- Needed: a bracket that carries one corner of a machine frame on a levelling foot in front of the corner post.
- Post: its front face is 100 mm wide, with its upright edges rounded 15 mm, and begins 15 mm above the floor. It is the datum, with the floor.
- Foot: an M20 stud stands 80 mm in front of the post, on the post's middle line. Its pad is 80 mm across and 12 mm high. The stud ends 120 mm above the floor in a 13 mm hexagon, which is turned from above.
- A round boss, 40 mm across and 20 mm high, lengthens the M20 thread. A lock nut 18 mm high sits on it.
- The underside must clear the foot's pad.
- Load: 6.1 kN upward from the foot, by estimate.
- The floor is wet and gritty.
- Yearly number: 240.

A foot 80 mm in front of the post bends its bracket, and its hexagon must be reached from above. I use a 120 mm length of S235 box tube, 100 mm wide, 180 mm high and 10 mm thick, welded to the post and painted.

The length just covers the foot's pad. At the post the moment is 6.1 kN x 80 mm = 0.49 kN·m. The two side walls alone have 2 x 10 x 180² / 6 = 108,000 mm³, so they see about 5 N/mm². The post's rounded edges leave a gap behind these walls, from 1 mm at their inside to 15 mm at their outside, which the weld must fill. With a throat of 5 mm it has 2 x 5 x 180² / 6 = 54,000 mm³, and sees about 9 N/mm².

A sloping cut takes the top away, from full height 35 mm in front of the post to 45 mm at the tip. On the stud's axis it passes 3.5 mm above the stud's end, so a spanner reaches hexagon and lock nut from above and in front.

The 10 mm floor is tapped M20 together with the boss, after welding, for 30 mm of thread. Cut edges are broken 0.3 mm.

The model, in build123d:

```python
"""Toe. y = 0 is the post's front face, and z = 0 the tube's middle, 105 mm above the floor."""

from build123d import *

X, Y, Z = Vector(1, 0, 0), Vector(0, 1, 0), Vector(0, 0, 1)
EDGE_BREAK = 0.3  # filed by hand on the cut edges of sheets, weldments and castings that are too large to tumble
POST_W = 100
POST_T = 10
TOE_L, TOE_H, TOE_NOSE, TOE_TOP, TOE_SCREW = 120, 180, 45, 35, 80


def boss(d, length, spots, along, mode=Mode.ADD):
    with Locations(*[Plane(spot, z_dir=along) for spot in spots]):
        Cylinder(d / 2, length, align=(Align.CENTER, Align.CENTER, Align.MIN), mode=mode)


def drill(d, depth, spots, along):
    boss(d, depth, spots, along, Mode.SUBTRACT)


def outline(points):
    """A polygon of (u, v) or (u, v, corner radius)."""
    area = sum(a[0] * b[1] - b[0] * a[1] for a, b in zip(points, [*points[1:], points[0]]))
    with BuildSketch() as sketch:
        Polygon(*[p[:2] for p in (points if area > 0 else points[::-1])], align=None)
        for radius in sorted({p[2] for p in points if len(p) > 2 and p[2]}):
            corners = [Vector(p[:2]) for p in points if len(p) > 2 and p[2] == radius]
            fillet([v for v in sketch.vertices() if any((Vector(v) - c).length < 1e-4 for c in corners)], radius)
    return sketch.sketch


def prism(section, along, start, end, mode=Mode.ADD):
    """Extrudes a sketch or a polygon: (y, z) along X, (x, z) along Y, (x, y) along Z."""
    plane = Plane.YZ if along == X else Plane.XZ if along == Y else Plane.XY
    section = outline(section) if isinstance(section, list) else section
    extrude(Pos(along * start) * (plane * section), end - start, dir=along, mode=mode)


def rectangle(w, h, radius=0, u=0, v=0):
    return [(u + a * w / 2, v + b * h / 2, radius) for a, b in ((-1, -1), (1, -1), (1, 1), (-1, 1))]


def box_tube(w, h, wall, along, start, end):
    prism(rectangle(w, h, 1.5 * wall), along, start, end)
    prism(rectangle(w - 2 * wall, h - 2 * wall, 0.5 * wall), along, start, end, Mode.SUBTRACT)


def sharp_edges(part):
    """The outside edges at which the skin turns by over 30 degrees."""
    normals = {}
    for face in part.faces():
        for edge in face.edges():
            normals.setdefault(edge, []).append(face.normal_at(edge @ 0.5))
    return [edge for edge, (a, *others) in normals.items() for b in others if a.get_angle(b) > 30 and not part.part.is_inside(edge @ 0.5 + (a - b) / 10)]


def break_edges(part, over, size=EDGE_BREAK):
    """Chamfers the cut edges that are over so long, mostly the wall's thickness; size 0 gives the blank, as it is cut."""
    if size:
        chamfer([edge for edge in sharp_edges(part) if edge.length > over + size], size)


with BuildPart() as part:
    box_tube(POST_W, TOE_H, POST_T, Y, -TOE_L, 0)
    prism([(-TOE_L, TOE_NOSE - TOE_H / 2), (-TOE_TOP, TOE_H / 2), (-TOE_L, TOE_H / 2)], X, -POST_W, POST_W, Mode.SUBTRACT)
    break_edges(part, POST_T)
    drill(20, POST_T, [(0, -TOE_SCREW, -TOE_H / 2)], Z)

result = part.part
```
